These wheels run inside a rubber track at both ends of its ground run, in pairs, back to back. 1,600 are needed a year. Measure from the wheel's back face, which looks toward its twin.

- Tread: 160 mm diameter, running on the flat inner face of the track, whose edge lies 24 mm from the back face.
- The bearing sits in a knurled aluminium insert, 48 mm in diameter and 24 mm long, starting at the back face. A groove, 46.4 mm in diameter, runs round it from 8 to 12 mm. The wheel must grip it both ways.
- Guide horns on the track pass 3 mm from the back face and push on it when the vehicle turns.
- Load: up to 2 kN a wheel, spread over the wrapped part of the tread.
- On the other side, the hull is 33 mm from the back face.
- Mud, grit, rain and sunlight.

At 1,600 a year a mould pays, and glass-filled nylon is stiff enough and doesn't rust. A solid disc 24 mm thick would sink and warp as it cools. So I fold a wall of about 4 mm into tread, rim, web and hub, open at the back.

The tread takes the full 24 mm out to the track's edge. It tapers by 0.4 mm in radius so that the wheel leaves the mould, and its outer edge is rounded at 5 mm.

Nine swept ribs on the front and nine straight ones on the back tie rim to hub and brace the web against the horns' side push. The back ribs start 5 mm inside the back face.

The nylon is moulded round the insert. It fills the knurl, which stops it turning, and the groove, which stops it sliding off. A 3 mm sleeve of nylon surrounds the insert at the back, and the hub grows to 66 mm in diameter at the front.

CAD program (FreeCAD, mm):

```python
"""Idler wheel."""

import math
import FreeCAD as App
import Part
from FreeCAD import Vector

IDLER_WHEEL_D, IDLER_RIM, IDLER_RIBS = 160, 11, 9
WHEEL_W = 24
WHEEL_HUB_D = 66
WHEEL_WEB_Z = 14
WHEEL_WALL = 4
INSERT_D, INSERT_GROOVE, INSERT_COVER = 48, (46.4, 8, 12), 3  # the groove's diameter, from and to; the nylon round the insert
WHEEL_SIDE_WALL, WHEEL_SLOPE, WHEEL_DRAFT = 3.4, 2, 0.4
RIB_TOP, SWEPT_RIB_W, RIB_SWEEP, RIB_SWEEP_R = 20.5, (3.4, 2.4), 24, 45  # widths at root and top

Z_AXIS = Vector(0, 0, 1)


def polar(r, angle):
    return Vector(r * math.cos(math.radians(angle)), r * math.sin(math.radians(angle)), 0)


def polygon_face(points):
    return Part.Face(Part.makePolygon(points + points[:1]))


def rounded_face(corners):
    """A face in the XZ plane, from corners as (r, z, radius), the last one sharp."""
    points = [Vector(x, 0, z) for x, z, _ in corners]
    edges = []
    start = points[-1]
    for i, (_, _, radius) in enumerate(corners):
        corner = points[i]
        if not radius:
            edges.append(Part.LineSegment(start, corner).toShape())
            start = corner
            continue
        before = (points[i - 1] - corner).normalize()
        after = (points[(i + 1) % len(points)] - corner).normalize()
        half = before.getAngle(after) / 2
        setback = radius / math.tan(half)
        first, last = corner + before * setback, corner + after * setback
        middle = corner + (before + after).normalize() * (radius / math.sin(half) - radius)
        edges.append(Part.LineSegment(start, first).toShape())
        edges.append(Part.Arc(first, middle, last).toShape())
        start = last
    return Part.Face(Part.Wire(edges))


def arc_slot(start, end, radius, width, z):
    """A round-ended slot along an arc that bulges to the left of start-end."""
    along = (end - start).normalize()
    left = Vector(-along.y, along.x, 0)
    chord = start.distanceToPoint(end)
    centre = (start + end) * 0.5 - left * math.sqrt(radius**2 - (chord / 2) ** 2)
    u, v = (start - centre).normalize(), (end - centre).normalize()
    outer, inner, h = radius + width / 2, radius - width / 2, width / 2
    start_tip = start - Vector(u.y, -u.x, 0) * h
    end_tip = end + Vector(v.y, -v.x, 0) * h
    arcs = [
        Part.Arc(centre + u * outer, centre + left * outer, centre + v * outer),
        Part.Arc(centre + v * outer, end_tip, centre + v * inner),
        Part.Arc(centre + v * inner, centre + left * inner, centre + u * inner),
        Part.Arc(centre + u * inner, start_tip, centre + u * outer),
    ]
    return Part.Wire([arc.toShape() for arc in arcs]).translated(Vector(0, 0, z))


def wheel_section(d, rim_w):
    """An even wall folded into tread, rim, web and hub, open at the back (z = 0). Corners as (r, z, radius)."""
    r, hub, seat = d / 2, WHEEL_HUB_D / 2, INSERT_D / 2
    rim, top, web, slope = r - rim_w, WHEEL_W, WHEEL_WEB_Z, WHEEL_SLOPE
    wall, side = WHEEL_WALL, WHEEL_SIDE_WALL
    groove_d, low, high = INSERT_GROOVE
    front = [(r, 0, 0), (r - WHEEL_DRAFT, top, 5), (rim, top, 2.5), (rim - slope, web, 2), (hub + slope, web, 2), (hub, top, 2.5)]
    bore = [(seat, top, 0), (seat, high, 0), (groove_d / 2, high, 0), (groove_d / 2, low, 0), (seat, low, 0), (seat, 0, 0)]
    back = [(seat + INSERT_COVER - WHEEL_DRAFT, 0, 0), (seat + INSERT_COVER, top - wall, 1), (hub - side, top - wall, 1), (hub + slope - side, web - wall, 2 + side)]
    back += [(rim - slope + side, web - wall, 2 + side), (rim + side, top - wall, 1), (r - WHEEL_DRAFT - wall, top - wall, 1), (r - wall, 0, 0)]
    return rounded_face(front + bore + back)


def wheel(d, rim_w, ribs):
    """Ribbed on both sides, and moulded round its insert."""
    r, hub, seat, rim = d / 2, WHEEL_HUB_D / 2, INSERT_D / 2, d / 2 - rim_w
    top, web = WHEEL_W - WHEEL_WALL / 2, WHEEL_WEB_Z - WHEEL_WALL / 2

    start, end = Vector(hub + 0.5, 0, 0), polar(rim - 1, -RIB_SWEEP)
    slots = [arc_slot(start, end, RIB_SWEEP_R, width, z) for z, width in zip((WHEEL_WEB_Z - 1, RIB_TOP), SWEPT_RIB_W)]
    front_rib = Part.makeLoft(slots, True, True)

    profile = [(-1, 5), (1, 5), (1.3, top), (-1.3, top)]
    back_rib = polygon_face([Vector(0, y, z) for y, z in profile]).extrude(Vector(r, 0, 0))
    outline = [(seat + 2, 0), (r - 2.5, 0), (r - 2.5, top - 1), (rim + 2, top - 1), (rim, web), (hub, web), (hub - 2, top - 1), (seat + 2, top - 1)]
    back_rib = back_rib.common(polygon_face([Vector(x, -2, z) for x, z in outline]).extrude(Vector(0, 4, 0)))

    part = wheel_section(d, rim_w).revolve(Vector(0, 0, 0), Z_AXIS, 360)
    part = part.fuse([front_rib.rotated(Vector(0, 0, 0), Z_AXIS, i * 360 / ribs) for i in range(ribs)])
    part = part.fuse([back_rib.rotated(Vector(0, 0, 0), Z_AXIS, RIB_SWEEP / 3 + i * 360 / ribs) for i in range(ribs)])
    return part.removeSplitter()


IDLER_MOULDING = (IDLER_WHEEL_D, IDLER_RIM, IDLER_RIBS)

result = wheel(*IDLER_MOULDING)
Part.show(result)
```
